Needed 80 times a year, this is a lifting point on the rear deck of a fire robot of up to 170 kg. The deck is a 4.76 mm plate with two 6.6 mm holes 120 mm apart, entered from below by M6 screws that stand 10 mm proud of its top face. A flat sling 50 mm wide or a hook up to 14 mm thick must pass between the part and the deck, and since two of these parts may have to carry everything, each must bear 834 N. Gloved hands also take hold of it, in rain and mud.

The sling sets the opening's length, 100 mm, and gloved fingers its height, 40 mm. For a sling or a hook 16 mm would do, but that is 24 mm too low for the fingers. The corners have 8 mm radii. That leaves a bar 20 mm wide and 12 mm deep over the gap.

With 834 N in the middle and no help from the feet, the bar bends with 834 × 100 / 4 = 20.9 N m. After its edges are rounded the section modulus is about 420 mm³, so the stress is 50 MPa. 6061-T6 yields at about five times that. I mill the handle from bar, which needs no bending tool.

The feet are solid, with M6 threads 14 mm deep, so the screws get their full 10 mm of engagement. Overall the part is 150 mm long and 52 mm high. Its ends slope in, and the outer edges have 4 mm radii. So have the edges of the opening, for there the sling bears: left sharp, they could cut it, and gloves too.

The model, in build123d:

```python
"""Lifting handle."""

import math
from functools import cache
from build123d import *

PITCH = {3: 0.5, 4: 0.7, 5: 0.8, 6: 1.0, 8: 1.25, 10: 1.5, 12: 1.75}
HANDLE_SPAN = 120
LIFT_BAR, LIFT_BAR_EDGE = (150, 20, 52), 4  # length, width and height of the red bar
X, Y, Z = Vector(1, 0, 0), Vector(0, 1, 0), Vector(0, 0, 1)
UNDER = (Align.CENTER, Align.CENTER, Align.MAX)


def along(point, way, x=None):
    """A place whose z points that way."""
    way = Vector(way)
    return Location(Plane(point, x_dir=x or (Y if abs(way.normalized().X) > 0.9 else X - way * (way.X / way.length**2)), z_dir=way))


def outline(corners):
    """A face through corners (x, y) or (x, y, radius)."""
    points, arcs = [Vector(c[0], c[1]) for c in corners], []
    for k, corner in enumerate(corners):
        here = points[k]
        back, on = (points[k - 1] - here).normalized(), (points[(k + 1) % len(points)] - here).normalized()
        half, radius = math.acos(back.dot(on)) / 2, corner[2] if len(corner) > 2 else 0
        leg = radius / math.tan(half)
        arcs.append((here + back * leg, here + (back + on).normalized() * (radius / math.sin(half) - radius) if radius else None, here + on * leg))
    edges = []
    for (start, middle, end), following in zip(arcs, arcs[1:] + arcs[:1]):
        if middle is not None:
            edges.append(Edge.make_three_point_arc(start, middle, end))
        if (following[0] - end).length > 1e-6:
            edges.append(Edge.make_line(end, following[0]))
    return Face(Wire(edges))


def both_sides(half):
    """The corners of a shape that is the same on both sides of x = 0."""
    return [*half, *((-c[0], *c[1:]) for c in half[::-1])]


def holes(spots, d, depth):
    """Holes in the part at hand, each down from its place."""
    with Locations(*spots):
        Cylinder(d / 2, depth, align=UNDER, mode=Mode.SUBTRACT)


def tapped(spots, d, depth):
    """Blind threads, drilled three pitches deeper."""
    holes(spots, d, depth)
    holes(spots, round(d - PITCH[d], 1), depth + 3 * PITCH[d])


def on_face(points, z, way=1):
    return [along((x, y, z), Z * way) for x, y in points]


@cache
def make_lifting_handle():
    """A bar; a sling, a hook or a gloved hand passes under it."""
    long, wide, high = LIFT_BAR
    with BuildPart() as part:
        extrude(Plane.XZ * outline(both_sides([(long / 2, 0), (long / 2 - 8, high, 12)])), wide / 2, dir=Y, both=True)
        extrude(Plane.XZ * outline(both_sides([(HANDLE_SPAN / 2 - 10, -1), (HANDLE_SPAN / 2 - 10, high - 12, 8)])), wide, dir=Y, both=True, mode=Mode.SUBTRACT)
        fillet([edge for face in part.faces().filter_by(Plane.XZ) for edge in face.edges() if edge.center().Z > 1], LIFT_BAR_EDGE)  # the opening's edges too, where the sling bears
        tapped(on_face([(-HANDLE_SPAN / 2, 0), (HANDLE_SPAN / 2, 0)], 0, -1), 6, 14)
    return part.part


result = make_lifting_handle()
```
